One hand steadies a biscuit joiner by a bridge-shaped handle over its gear head. Datum: the line through the two side screws, level with the motor's axis. Sizes in mm.

- Side screws: M8 threads in flat faces 34 to each side.
- Two barrel screws, 4.2 across, run fore and aft at 28 to each side and 28 up; the flange they clamp has its front face 12.4 behind the datum. They may hold the handle too.
- The gear head below the grip rises to 38.5 and is up to 36 wide to each side. Ahead of the flange, all of it that rises above 20 lies within 20 to each side.
- A gloved hand needs 35 of height under the grip and 85 between the legs.
- 150 N down on the grip, or 200 N forwards when the user pushes there.
- Knocks, dust, sweat; it must insulate the hand.
- 40,000 a year.

The forward push is the hard case: 200 N at the grip's middle, 91 mm up, would swing the handle about its two side screws. So two ears reach to the barrel screws, 28 mm up, and hold 200 × 91 / 28 = 650 N between them, with the side screws' friction ignored.

Glass-filled PA6 insulates and stands knocks, and one moulding makes grip, legs and ears. The grip is 35 x 26.5 mm and hollow, with walls of about 3 mm, but only 1.8 mm at the lower rear corner beside the legs. Slides from both sides form the hollow, and also the ribbed pockets that thin the 8 mm legs to 2.5 mm.

The grip's underside lies 78 mm up, 39.5 mm above the gear head. The legs flare outwards, so the hand has about 98 mm between them. At each foot the M8 screw clamps a boss 18 mm across and 10 mm long.

The model, in FreeCAD:

```python
"""Handle."""

import FreeCAD as App
import Part
from FreeCAD import Vector
from math import cos, radians, sin, tan

MOULD_DRAFT, LEAST_DRAFT = 1, 0.6
WALL = 2.5
JOINT_Z = -20
FLANGE_FRONT = 46
FLANGE_SCREW = 28
HANDLE_X, PAD_HALF, LEG_OUT, GRIP_OUT, LEG_T, HANDLE_SEAT = 34, 34, 49, 57, 8, 44


def polar(r, angle, u=0, v=0):
    return u + r * cos(radians(angle)), v + r * sin(radians(angle))


def lean(height, angle):
    return height * tan(radians(angle))


def poly(points, inset=0):
    """An outline through (u, v) or (u, v, corner radius), drawn in by the inset if it is convex."""
    corners = [Vector(p[0], p[1], 0) for p in points]
    bends = []
    for i, corner in enumerate(corners):
        back = (corners[i - 1] - corner).normalize()
        ahead = (corners[(i + 1) % len(corners)] - corner).normalize()
        angle = back.getAngle(ahead)
        corner = corner + (back + ahead) * (inset / sin(angle))
        if len(points[i]) == 3:
            r = points[i][2] - inset
            reach = r / tan(angle / 2)
            middle = corner + (back + ahead).normalize() * (r / sin(angle / 2) - r)
            bends.append((corner + back * reach, middle, corner + ahead * reach))
        else:
            bends.append((corner,))

    edges = []
    for i, bend in enumerate(bends):
        edges.append(Part.makeLine(bends[i - 1][-1], bend[0]))
        if len(bend) == 3:
            edges.append(Part.Arc(*bend).toShape())
    return Part.Wire(edges)


def prism(place, points, length, draft=0):
    """An outline extruded along the z of its placement, narrowing by the draft angle."""
    base = poly(points)
    if draft:
        end = poly(points, lean(abs(length), draft)).translated(Vector(0, 0, length))
        solid = Part.makeLoft([base, end], True, True)
    else:
        solid = Part.Face(base).extrude(Vector(0, 0, length))
    solid.Placement = place
    return solid


def across_x(x):
    """The placement square to x; its own axes are y and z."""
    return App.Placement(Vector(x, 0, 0), App.Rotation(Vector(1, 1, 1), 120))


def across_y(y):
    """The placement square to y, facing -y; its own axes are x and z."""
    return App.Placement(Vector(0, y, 0), App.Rotation(Vector(1, 0, 0), 90))


def both_sides(shape):
    return [shape, shape.mirror(Vector(0, 0, 0), Vector(0, 1, 0))]


def flange_front(z):
    return FLANGE_FRONT + lean(abs(z - JOINT_Z), LEAST_DRAFT)


EAR_SEAT, EAR_H = 9, 14


def leg_face(inset=0):
    """The outer face of the right leg from the foot up, as (y, z)."""
    return [(LEG_OUT - inset, -20), (LEG_OUT - inset, 24), (GRIP_OUT - inset, 54), (GRIP_OUT - inset, 110)]


def grip_outline():
    return [(-9, 78, 8.9), (0, 78), (26, 79, 11.5), (26, 103.5, 11.5), (0, 104.5), (-9, 104.5, 8.9)]


def handle_hollows():
    """What is sunk into the right leg from outside: ribbed pockets, the grip's bore and the screw's seat."""
    deep = GRIP_OUT - LEG_OUT + LEG_T
    field = prism(
        across_y(GRIP_OUT),
        [(-4.6, 15), (17.5, 15), (22.4, 58), (22.8, 77.5), (-4.6, 77.5)],
        deep,
        MOULD_DRAFT,
    )

    def to_depth(depth):
        return prism(across_x(-20), leg_face(depth) + [(70, 110), (70, -20)], 50)

    hollows = []
    for z0, z1, depth in ((15, 19, 2), (21.5, 38, LEG_T - WALL), (40.5, 57, LEG_T - WALL), (59.5, 77.5, LEG_T - WALL)):
        for x0, x1 in ((-10, 6.5), (9, 30)):
            pocket = prism(across_y(GRIP_OUT), [(x0, z0), (x1, z0), (x1, z1), (x0, z1)], deep, MOULD_DRAFT)
            hollows.append(field.common(pocket).common(to_depth(depth)))

    bore = prism(
        across_y(GRIP_OUT),
        [(-6, 81, 6), (23, 81, 6.5), (23, 101, 9), (-6, 101, 9)],
        GRIP_OUT,
        LEAST_DRAFT,
    )
    inwards = Vector(0, -1, 0)
    seat_deep = LEG_OUT - HANDLE_SEAT
    seat = Part.makeCone(18 / 2, 18 / 2 - lean(seat_deep, 2), seat_deep, Vector(0, LEG_OUT, 0), inwards)
    screw_deep = HANDLE_SEAT - PAD_HALF
    screw = Part.makeCone(
        8.8 / 2, 8.8 / 2 - lean(screw_deep, MOULD_DRAFT), screw_deep, Vector(0, HANDLE_SEAT, 0), inwards
    )
    return field.common(to_depth(0.8)).multiFuse(hollows + [bore, seat, screw]).removeSplitter()


def foot_relief():
    """Thins the foot from behind, on its inner side."""
    reach = prism(
        across_x(30),
        [(30, -30), (HANDLE_SEAT + 0.9, -30), (HANDLE_SEAT + 0.9, 30), (30, 30)],
        -37,
        LEAST_DRAFT,
    )
    relief = prism(across_y(46), [(0, -15), (30, -15), (30, 19.2), (-6, 18.8), (-6, 11.8), (0, 11.6)], 8)
    return relief.cut(Part.makeCylinder(23 / 2, 8, Vector(0, 46, 0), Vector(0, -1, 0))).common(reach)


def ear_hollows():
    along = Vector(1, 0, 0)
    seat = Part.makeCone(
        9.4 / 2, 9.4 / 2 - lean(EAR_SEAT, 2), EAR_SEAT, Vector(0, FLANGE_SCREW, FLANGE_SCREW), along
    )
    screw_deep = 13 - EAR_SEAT
    screw = Part.makeCone(
        4.8 / 2, 4.8 / 2 - lean(screw_deep, 1), screw_deep, Vector(EAR_SEAT, FLANGE_SCREW, FLANGE_SCREW), along
    )
    return seat.fuse(screw)


def leg_room():
    """The space outside the leg's inner face, which leans outwards to both sides of x = 0."""
    foot, knee, top, _ = leg_face(LEG_T)
    slope = (top[1] - knee[1]) / (top[0] - knee[0])
    lower = [foot, knee, (70, knee[1] + (70 - knee[0]) * slope), (70, -20)]
    upper = [(top[0], 24), (top[0], 110), (70, 110), (70, 24)]
    rooms = [
        prism(across_x(0), outline, length, LEAST_DRAFT)
        for length in (30, -20)
        for outline in (lower, upper)
    ]
    return rooms[0].multiFuse(rooms[1:]).removeSplitter()


def make_handle():
    outer = Part.makePolygon([Vector(0, y, z) for y, z in leg_face()])

    def on_outer_edge(edge):
        middle = edge.valueAt((edge.FirstParameter + edge.LastParameter) / 2)
        spot = Part.Vertex(0, abs(middle.y), middle.z)
        return edge.BoundBox.ZLength > 0.01 and outer.distToShape(spot)[0] < 0.01

    thick = GRIP_OUT - LEG_OUT + LEG_T + 1
    # the leg's top ends just inside the grip
    outline = [
        polar(13, 165), (-7.5, 26), (-7.5, 54), (-8.975, 86.45), (25.96, 89.44), (25, 52), (20, 12), polar(13, -35)
    ]
    corners = [Vector(x, GRIP_OUT, z) for x, z in outline]
    round_foot = Part.Arc(corners[-1], Vector(0, GRIP_OUT, -13), corners[0]).toShape()
    leg = Part.Face(Part.Wire(Part.makePolygon(corners).Edges + [round_foot])).extrude(Vector(0, -thick, 0))
    leg = leg.common(leg_room()).common(prism(across_x(-20), [(0, -20)] + leg_face() + [(0, 110)], 50))
    grip = prism(across_y(GRIP_OUT), grip_outline(), 2 * GRIP_OUT)
    handle = grip.multiFuse(both_sides(leg)).removeSplitter()
    handle = handle.makeFillet(1.5, [edge for edge in handle.Edges if on_outer_edge(edge)])

    boss = Part.makeCylinder(18 / 2, HANDLE_SEAT - PAD_HALF, Vector(0, HANDLE_SEAT, 0), Vector(0, -1, 0))

    low, high = FLANGE_SCREW - EAR_H / 2, FLANGE_SCREW + EAR_H / 2
    back = flange_front(low) - HANDLE_X
    ear = prism(across_x(0), [(21, low, 2), (43, low), (46, high), (21, high, 2)], back, MOULD_DRAFT)
    z0, z1 = FLANGE_SCREW - 4.5, FLANGE_SCREW + 4.5
    ear_pocket = prism(
        across_x(back),
        [(34.7, z0, 1), (41, z0, 1), (41, z1, 1), (34.7, z1, 1)],
        WALL - back,
        2,
    )
    added = both_sides(boss) + both_sides(ear.cut(ear_pocket))
    for z, y in ((low + 1.3, 41.5), (high - 1.3, 44)):
        corners = [Vector(u, v, z - 0.9) for u, v in ((1, 32), (1, y + 1), (-6, y + 1), (1, 32))]
        rib = Part.Face(Part.makePolygon(corners)).extrude(Vector(0, 0, 1.8))
        added += both_sides(rib)
    handle = handle.multiFuse(added).removeSplitter()

    for hollow in (handle_hollows(), foot_relief(), ear_hollows()):
        handle = handle.cut(both_sides(hollow))
    return handle.removeSplitter()


result = make_handle()
Part.show(result)
```
